A drone's folding arm is held open and folded by a spring that presses a sliding cam into a fixed one. Design the sliding cam; 6,000 a year.

Everything lies on one axis. A 3 mm pin runs through. The cam slides in the arm's bore, 9 mm, and turns with the arm by two opposite keyways, 2.1 mm wide and out to radius 5.4. The arm is PA6-GF30. The fixed cam has three grooves, 120° apart and 1.65 mm deep. Each is 8° wide at the bottom; its flanks rise 0.75 mm in the first 11°, then gently to the crest at 54°. At either stop one keyway stands 3.5° from a groove's middle. A coil spring, 8.6 mm outside, presses on the back with 42 N at the stops and 62 N on the crest.

The arm must resist 0.11 N m. Parts are greased; the hinge sees dust.

Line contact under 42 to 62 N, thousands of times, wants hard steel, and the wound flanks would be slow to mill. So it is metal injection moulded in 420 and hardened.

Three noses match the grooves. Their flanks have the steep slope, 0.75 mm in 11°, or 3.9 mm a radian: 42 N × 3.9 mm = 0.16 N m before friction, against the 0.11 asked. The flanks wind about the axis, so they meet the grooves along a line. The noses are 1.85 high, 0.2 more than the grooves are deep, so the cam's body never lands on the fixed one.

The body is a disc, 8.8 across and 2.2 thick, with a 3.1 bore. Two keys, 1.9 wide, reach out to radius 5.3, in line with one nose. At 0.16 N m each presses its nylon keyway with about 16 N on 1.8 mm², or 9 MPa.

The model, in build123d:

```python
"""Front sliding cam."""

import math
from build123d import *

CAM_D, CAM_T, NOSE_ARC, NOSE_CLEAR = 8.8, 2.2, 8, 0.2
FRONT_RAMP = [(0.75, 11), (1.65, 54)]
FRONT_LOBES = 3
CAM_KEY_W = 1.9
CAM_KEY_R = 5.3
PIN_D = 3
KEYWAY_W = 1.6
KEYWAY_R = 2.3


def way(facing, tilt=0):
    facing, tilt = math.radians(facing), math.radians(tilt)
    return Vector(math.cos(facing) * math.cos(tilt), math.sin(facing) * math.cos(tilt), math.sin(tilt))


def sector(r0, r1, arc):
    """A ring's sector about +x."""
    inner, outer = ([way(a) * r for a in (-arc / 2, 0, arc / 2)] for r in (r0, r1))
    return Face(Wire([Edge.make_three_point_arc(*inner), Edge.make_line(inner[2], outer[2]), Edge.make_three_point_arc(*outer[::-1]), Edge.make_line(outer[0], inner[0])]))


def cam_plan(grow=0.0, key_w=CAM_KEY_W):
    """A sliding cam of the front hinge with its two keys."""
    with BuildSketch() as plan:
        Circle(CAM_KEY_R + grow)
        Rectangle(3 * CAM_KEY_R, key_w, mode=Mode.INTERSECT)
        Circle(CAM_D / 2 + grow)
    return plan.sketch


def cam_wedges(lobes, ramp):
    """Ridges that hang from z = 0, one of them along +x: noses, or the grooves that take them. Their flanks wind about the axis, so that they meet along a line."""
    with BuildPart() as wedge:
        loft([Pos(0, 0, rise - ramp[-1][0]) * sector(1, CAM_D, NOSE_ARC + 2 * turn) for rise, turn in [(0, 0), *ramp]], ruled=True)
    return [Rot(0, 0, 360 * k / lobes) * wedge.part for k in range(lobes)]


def disc(d, keyed=False):
    """Keyed, it has two notches in its rim; this cam's bore is plain."""
    with BuildSketch() as plan:
        Circle(d / 2)
        if keyed:
            with Locations((0, KEYWAY_R + 1.06), (0, -KEYWAY_R - 1.06)):
                Rectangle(KEYWAY_W - 0.1, 2, mode=Mode.SUBTRACT)
    return plan.sketch


plan = cam_plan()
bore = disc(PIN_D + 0.1)
lobes = FRONT_LOBES
ramp = FRONT_RAMP
inner_r = 2.4

(rise, turn), high = ramp[0], ramp[-1][0] + NOSE_CLEAR
with BuildPart() as cam:
    add(cam_wedges(lobes, [(high, turn * high / rise)]))
    Cylinder(CAM_D / 2 - 0.05, 4 * high, mode=Mode.INTERSECT)
    Hole(inner_r)
    extrude(plan, CAM_T)
    extrude(bore, CAM_T, mode=Mode.SUBTRACT)

result = cam.part
```
